- Moves in a 20 mm bore under air from either side and pushes or pulls a rod.
- Datum: front face, at the rod's shoulder, x = 0; x toward the tail (mm).
- Rod: a shoulder of 7.6 diameter, then a 5.45 pilot 4.7 long, then an M5 stud that ends at x = 12. An O-ring 4 × 1 sits in a groove round the pilot, 4 in diameter, from x = 1.6 to 3.1, and seals against the piston's bore. An M5 nut, 8 across flats and 4.7 high, is tightened by socket to 2.5 N·m.
- Carries an O-ring 16 × 2, a split ring magnet 19 × 15 × 3 and a split wear ring 20 × 17 × 2.
- Rubber bumpers stand 37.4 apart in the barrel. The piston needs 23.6 of travel between them.
- Each bumper touches the piston between diameters of 13 and 19.
- Load at 1.0 MPa: 314 N toward the rod, 265 N toward the tail.
- 6,000 a year.

Three rings and a nut have to fit into less than 13.8 mm of length. The piston is 12.4 mm long, and the nut sits in a pocket in its back, so that it adds no length.

It is turned from 6061-T6 bar. Outside, grooves and bore are cut in one chucking, so the seal runs true to the rod. The part is then turned round to sink the pocket.

The body is 19.7 mm across and stays off the barrel; the wear ring does the guiding. One O-ring seals both ways. Its groove leaves 1.7 mm for a 2 mm cord, a 15% squeeze, which keeps friction low.

A 6 mm web takes the nut's clamping force. The pocket is 13 mm wide, to admit the socket and leave the whole bumper ring something to strike. The cost is a wall only 1 mm thick where pocket and magnet groove overlap. When the piston rests on the tail bumper, up to 265 N pass through that wall: 265 / (π × 14 × 1) = 6 MPa.

The model, in FreeCAD:

```python
"""Piston. Slips on the rod's pilot; the nut in its back clamps it against the rod's shoulder."""

import FreeCAD as App
import Part
from FreeCAD import Vector

BORE = 20
LEAD_IN = 0.3
PISTON_D, PISTON_L = 19.7, 12.4
SEAL_GROOVE = (1.2, 2.65, 16.6)  # start from the rod side, width, diameter
MAGNET_GROOVE = (4.85, 3.15, 15)
WEAR_GROOVE = (9, 2.15, 17)
PISTON_BORE, PISTON_WEB, NUT_POCKET_D = 5.5, 6, 13  # the pocket takes the nut and its socket


def half_section(points):
    """Half the section of a turned piece, from (place along the axis, diameter)."""
    corners = [Vector(x, d / 2, 0) for x, d in points]
    return Part.Face(Part.makePolygon(corners + corners[:1]))


piston = half_section([(LEAD_IN, PISTON_BORE), (0, PISTON_BORE + 2 * LEAD_IN), (0, PISTON_D - 2 * LEAD_IN), (LEAD_IN, PISTON_D), (PISTON_L - LEAD_IN, PISTON_D),
                       (PISTON_L, PISTON_D - 2 * LEAD_IN), (PISTON_L, NUT_POCKET_D), (PISTON_WEB, NUT_POCKET_D), (PISTON_WEB, PISTON_BORE)]).revolve(Vector(0, 0, 0), Vector(1, 0, 0), 360)
for start, width, d in (SEAL_GROOVE, MAGNET_GROOVE, WEAR_GROOVE):
    groove = half_section([(start, d), (start, BORE), (start + width, BORE), (start + width, d)])
    piston = piston.cut(groove.revolve(Vector(0, 0, 0), Vector(1, 0, 0), 360))

result = piston
Part.show(result)
```
